Two such blades make one anticlockwise rotor of a quadcopter; with two rotors of that hand, 12,000 are needed a year. Each swings freely in the rotor's plane, from 106° one way to 112° the other, on a 5.5 mm post that stands 9 mm from the rotor's axis and leaves 4.3 mm of height between motor and hub. The rotor lifts 4 N in hover and 8 N at most, at up to 7,000 rpm, and its neighbour's axis is 292 mm away. Blades fly in rain and frost, and are pushed aside by a plastic slider whenever the aircraft is shut away.

The twisted shape and the volume call for moulding, and PA6-GF30 is stiff yet tough enough for daily knocks. The tip runs at 139.5 mm radius, which leaves 13 mm between neighbouring rotors.

The eye is 4 mm high with a 5.7 mm hole, so it swings freely on its post. From there the chord grows to 28 mm at 60 mm from the pivot and falls to 9 at the tip. The pitch drops from 20° to 7°, because the outer stations move faster through the same air. Thickness goes from 3.2 mm to 1.2, and both edges keep a 0.8 mm land that the plastic can fill.

The neck just outside the eye, about 8 × 3.1 mm, is the weak spot. At full thrust 4 N acts some 90 mm further out: about 55 MPa in bending, plus some 11 from the centrifugal pull. That has to be proved in a fatigue test.

The part in build123d (millimetres):

```python
"""Left blade."""

import math
from build123d import *

PROP_R = 139.5
FOLD_R = 9
BLADE_ROOT = 4
BLADE = [(16, 10, 6, 3), (28, 19, 20, 2.6), (42, 27, 18, 2.3), (60, 28, 14, 2), (82, 25, 11, 1.8), (104, 20.5, 9, 1.6), (122, 16, 7.5, 1.4), (PROP_R - FOLD_R, 9, 7, 1.2)]  # from the pivot: place, chord, pitch angle, thickness
HIGH = (Align.CENTER, Align.CENTER, Align.MAX)
CUT = Mode.SUBTRACT
Z = Vector(0, 0, 1)


def facing(point, way=Z):
    """A place on a face whose outward normal is way."""
    return Plane(point, z_dir=way).location


def holes(places, d, depth):
    with Locations(*places):
        Cylinder(d / 2, depth, align=HIGH, mode=CUT)


BLADE_LAND, BLADE_EYE, BLADE_ROWS = 0.8, 5.6, [(3, 7, 0, 3.2), *BLADE]


def blade_points(row):
    """A station's leading edge, trailing edge and cambered middle."""
    x, chord, angle, _ = row
    along = Vector(0, math.cos(math.radians(angle)), math.sin(math.radians(angle)))
    centre = Vector(x, -0.1 * chord, BLADE_ROOT / 2)
    return centre + along * chord / 2, centre - along * chord / 2, centre + Z * chord * 0.035


hand = 1

sections = []
for row in BLADE_ROWS:
    lead, trail, crown = (Vector(p.X, hand * p.Y, p.Z) for p in blade_points(row))
    land, thick = Z * BLADE_LAND / 2, Z * row[3] / 2
    sections.append(Wire([Edge.make_three_point_arc(lead + land, crown + thick, trail + land), Edge.make_line(trail + land, trail - land),
                          Edge.make_three_point_arc(trail - land, crown - thick, lead - land), Edge.make_line(lead - land, lead + land)]))
with BuildPart() as part:
    add(Solid.make_loft(sections, ruled=True))
    with BuildSketch(Plane.XZ):
        Polygon((0, 0), (BLADE_EYE - 0.1, 0), (BLADE_EYE, BLADE_ROOT / 2), (BLADE_EYE - 0.1, BLADE_ROOT), (0, BLADE_ROOT), align=None)
    revolve(axis=Axis.Z)
    holes([facing((0, 0, BLADE_ROOT))], 5.7, BLADE_ROOT)

result = part.part
```
